Our hydraulic unit stands on four rubber levelling mounts, two at each end of its oil tank. This part joins one end of the tank to its two mounts.

Heights are from the mounts' top seats, and distances from the line through their centres:
- The mounts are 574 mm apart. Each has a seat 72 mm across and an M16 stud that reaches up 100 mm. A nut on top must be reached with a spanner.
- The tank's end is an upright mild steel plate, 20 mm thick and 734 mm wide, centred between the mounts. Its faces are 50 and 70 mm from the mounts' line. Its lower edge is cut to stand on this part.
- The tank's floor is at 54 mm.

Filled, the unit weighs an estimated 1.3 t. Before it is levelled, it may rock on two mounts, with 6.5 kN on each. Expect oil drips and some vibration from the pump. Make it for 40 pieces a year.

The mounts stand outside the tank so that their nuts can be reached, which puts each load 50 mm from the plate that carries it. The foot therefore works in bending.

I use one flat plate of S235 for both mounts, 754 x 130 x 20 mm, cut by laser, drilled, welded to the tank's end and painted with it. Counting only 120 mm of its length round each mount, the bending stress at the tank's face is 6,500 x 50 / (120 x 20² / 6) = 41 N/mm². That is low for S235, and no ribs get in the spanner's way.

The plate runs 15 mm past the inner face of the tank's end and 10 mm past its edges, which leaves a ledge for a fillet weld all round. Outward it reaches 45 mm past the mounts' line, so the whole 72 mm seat is covered. The two holes are 17.5 mm, to let the M16 studs find their place.

The model, in FreeCAD:

```python
"""Tank foot."""

import FreeCAD as App
import Part
from FreeCAD import Vector

Z = Vector(0, 0, 1)


def size(span):
    return span[1] - span[0]


def both(half):
    return (-half, half)


CLEARANCE = {3: 3.4, 4: 4.5, 5: 5.5, 6: 6.6, 8: 9, 10: 11, 12: 13.5, 16: 17.5, 20: 22, 24: 26}
PITCH = {3: 0.5, 4: 0.7, 5: 0.8, 6: 1, 8: 1.25, 10: 1.5, 12: 1.75, 16: 2, 20: 2.5, 24: 3, 30: 3.5, 36: 4, 48: 5}  # ISO 261, coarse
TANK_Y = (1470, 2184)
MOUNT_STUD = (16, PITCH[16], 100)
TANK_FOOT = (130, 20)
MOUNT_HOLES = [Vector(0, y, 0) for y in both(size(TANK_Y) / 2 - 70)]


width, t = TANK_FOOT
length = size(TANK_Y) + 2 * 20
foot = Part.makeBox(width, length, t, Vector(45 - width, -length / 2, 0))
foot = foot.makeFillet(12, [e for e in foot.Edges if e.BoundBox.ZLength > t / 2])
holes = [Part.makeCylinder(CLEARANCE[MOUNT_STUD[0]] / 2, t, start, Z) for start in MOUNT_HOLES]
foot = foot.cut(holes)

result = foot
Part.show(result)
```
